The front housing of a robot arm or ankle joint holds the output bearing and part of the gear, and fixes the joint to its limb.

All depths are from the output face.

- Limb: a 45.00 mm bore locates the housing; the limb's mounting face is at 19 mm. Four M3 screws on a 52 mm circle, at 45 degrees, pass from the limb into threads in the motor housing, which begins at 22 mm.
- Bearing outer ring: 41 mm across, from 5.5 to 13.5 mm, to be clamped axially.
- Steel ring gear: 41.04 mm outside, teeth at 34 mm, from 13.5 to 28.5 mm. The motor housing holds its rear part and pushes it forward.
- Lip seal: 35 mm outside, from 1 to 5 mm.
- A 2 mm pin, 26 mm from the axis at 0 degrees, sets the angle to the motor housing.
- Peak torque 22 N m, reversing.
- The moving limb turns in front of 0.5 mm. Behind the mounting face, 60 mm diameter is free.
- Quantity: 1,400 yearly.

Bearing, seal and gear must share one axis, so they sit in bores turned from one side of a 7075 bar.

One 40.97 mm bore takes both the bearing ring and the ring gear. The gear is 0.07 mm larger and grips: about 10 MPa over 1,000 mm², with friction of 0.12 at 20.5 mm radius, holds some 24 N m before the motor housing adds its share.

That grip stretches the 2 mm wall by about 0.06 mm. I therefore turn the nose to 44.90 mm: it swells and still enters the 45 mm limb bore.

A shoulder at 5.5 mm stops the bearing. In front of it the 34.97 mm seal bore opens with a small lead-in.

The flange is 59 mm across and 2.85 mm thick. It ends 0.15 mm short of the motor housing, so the M3 screws press the ring gear on the bearing instead of closing the joint. Its screw holes are 3.4 mm; the pin's hole is 1.98 mm, to hold the pin.

CAD program (OpenSCAD, mm):

```openscad
// Small gear case.

$fn = 96;
eps = 0.01;

clear = 3.4;  // clearance hole for the M3 mounting screws
press = 0.03;
slip = 0.04;
lip = 5.5;

rim = 59;  // outside
nose = 45;
seat = 19;  // the mounting face and the flange behind it
flange = 3;
bolt_r = 26;  // mounting screws
seal = 35;  // lip seal; crossed roller bearing
race = 41;
case_pin = 2;

draw = 0.15;  // the gap between gear case and motor case, and between output flange and carrier, so that the screws clamp the bearing's rings
swell = 0.06;  // the nose is turned smaller by this, which the ring gear stretches it by when it is pressed in

back = seat + flange - draw;
nose_turned = nose - slip - swell;

// A turned piece, from its section (diameter, height).
module turned(points) {
    rotate_extrude()
        polygon([for (p = points) [p[0] / 2, p[1]]]);
}

// A hole down through the flange.
module flange_hole(d) {
    translate([bolt_r, 0, -seat - flange])
        cylinder(d = d, h = flange + eps);
}

difference() {
    turned([
        [seal + 0.6, -1], [nose - 1.2, -1], [nose_turned, -1.6], [nose_turned, -seat],
        [rim - 0.8, -seat], [rim, -seat - 0.4], [rim, -back],
        [race + 0.8, -back], [race - press, 0.4 - back], [race - press, -lip],
        [seal - press, -lip], [seal - press, -1.3]
    ]);

    for (a = [45 : 90 : 315])
        rotate([0, 0, a])
            flange_hole(clear);

    flange_hole(case_pin - 0.02);
}
```
